The driver's roll-over hoop must unbolt from the frame. Design the foot that is welded under each leg, two a year.

Datum is the leg's axis. The leg is an S355 tube, 44.45 mm outside with a 4.76 mm wall, and it stands square on the foot. Below is a steel pad on the frame, 100 x 100 mm and 15.88 mm thick, with four tapped M10 holes on a 70 mm square about the same axis. M10 x 25 bolts are on hand, grade 8.8.

In a roll-over the leg can bring 2.7 kN m before it folds, in any direction, and the foot should outlast it. The other end of the tube will also be closed by its foot when it is welded. Rain and dust.

The foot should be stronger than the leg it holds. A plain plate does that: S355, 12.7 mm thick, laser-cut to the pad's 100 x 100 mm with 8 mm corners.

With 2.7 kN m and bolt rows 70 mm apart, each of two bolts pulls 2,700 / 0.07 / 2 = 19 kN, well within an M10 of grade 8.8. Those bolts stand 12.8 mm outside the tube's wall, so the plate bends with 38.6 kN x 12.8 mm = 494 N m. Across its 100 mm width that is 184 MPa, about half of yield. Bent diagonally, one bolt takes 2,700 / 0.099 = 27 kN and the plate about 290 MPa, still below yield.

Four 11 mm holes fit the pad's threads. An M10 x 25 bolt then has 12.3 mm of thread in the pad. The holes lie on the corners, 27 mm from the tube, which leaves room for weld and socket.

An 8 mm hole in the middle lets hot air out of the tube during welding; the pad covers it afterwards.

The model, in OpenSCAD:

```openscad
// Hoop foot.

$fn = 96;

T13 = 12.7;
CLEAR_10 = 11;
VENT = 4;  // lets the air out of a tube that is welded shut
SIDES = [-1, 1];
PAD = 100;
PAD_R = 8;
PAD_HOLES = 70;
eps = 0.01;

// Four places, a by b, round the origin.
module grid(a, b) {
    for (i = SIDES, j = SIDES)
        translate([i * a / 2, j * b / 2])
            children();
}

module rounded_square(size, r) {
    offset(r)
        square(size - 2 * r, center = true);
}

// Round hole through the plate.
module hole(d) {
    translate([0, 0, -eps])
        cylinder(d = d, h = T13 + 2 * eps);
}

module foot() {
    difference() {
        linear_extrude(T13)
            rounded_square(PAD, PAD_R);
        grid(PAD_HOLES, PAD_HOLES)
            hole(CLEAR_10);
        hole(2 * VENT);
    }
}

foot();
```
